A robot's base is open below, where fitters reach its cables. The hole must be shut before the base is bolted down.

- Hole Ø130 in a flat face that lies 4 mm above the bedplate.
- Six M3 threads in that face on Ø144, the first at 30° from forward.
- The recess is a cross; its inner corners are 62 mm from the centre in both directions.
- A gasket takes 0.5 mm of the height.
- Inside, a cable bracket stands on the closure. Its two M3 screws are 24 mm behind the centre, 7 mm to each side, and reach 3 mm below the bracket.
- The closure must not touch the bedplate.
- Splash and damp from below. 1,500 a year.

Of the 4 mm under the face, the gasket takes 0.5 and I leave 0.5 to the bedplate. That leaves a 3 mm sheet. The screws have to be countersunk, since any other head would touch; an M3 sink is about 1.7 deep and leaves 1.3 of metal.

Three millimetres also gives the bracket's M3 screws six turns of thread, so no nuts are needed below, where there is no room for them. These threads run right through the sheet, so the screws go in with threadlocker, which also keeps damp from creeping up them.

The plate is a disc of Ø156, 13 mm wider than the hole all round and well inside the recess's corners, which lie at radius 88. Galvanised steel, laser-cut, then tapped and countersunk in a jig, is cheap, and its zinc stands the damp. The rim and the countersinks are cut bare, so they get a coat of zinc paint.

CAD program (CadQuery, mm):

```python
"""Bottom plate."""

import cadquery as cq

CLEARANCE = {2.5: 2.9, 3: 3.4, 4: 4.5, 5: 5.5, 6: 6.6, 8: 9, 10: 11}
SEAM = 0.5
BRACKET_HOLES = 14
FOOT_RELIEF = 4
BOTTOM_PLATE_D = 156
BOTTOM_SHEET = 3
BOTTOM_TOP = FOOT_RELIEF - SEAM

SCREW = 3
SCREW_CIRCLE_D = 144
BRACKET_X = -24

result = (
    cq.Workplane("XY", origin=(0, 0, BOTTOM_TOP - BOTTOM_SHEET))
    .circle(BOTTOM_PLATE_D / 2)
    .extrude(BOTTOM_SHEET)
    # countersunk screws, with their heads in the underside
    .faces("<Z")
    .workplane(origin=(0, 0, 0))
    .polarArray(SCREW_CIRCLE_D / 2, 30, 360, 6)
    .cskHole(CLEARANCE[SCREW], 2.24 * SCREW, 90)
    # the threads of the cable bracket's screws
    .faces(">Z")
    .workplane(origin=(0, 0, 0))
    .pushPoints([(BRACKET_X, s * BRACKET_HOLES / 2) for s in (1, -1)])
    .hole(SCREW)
)
```
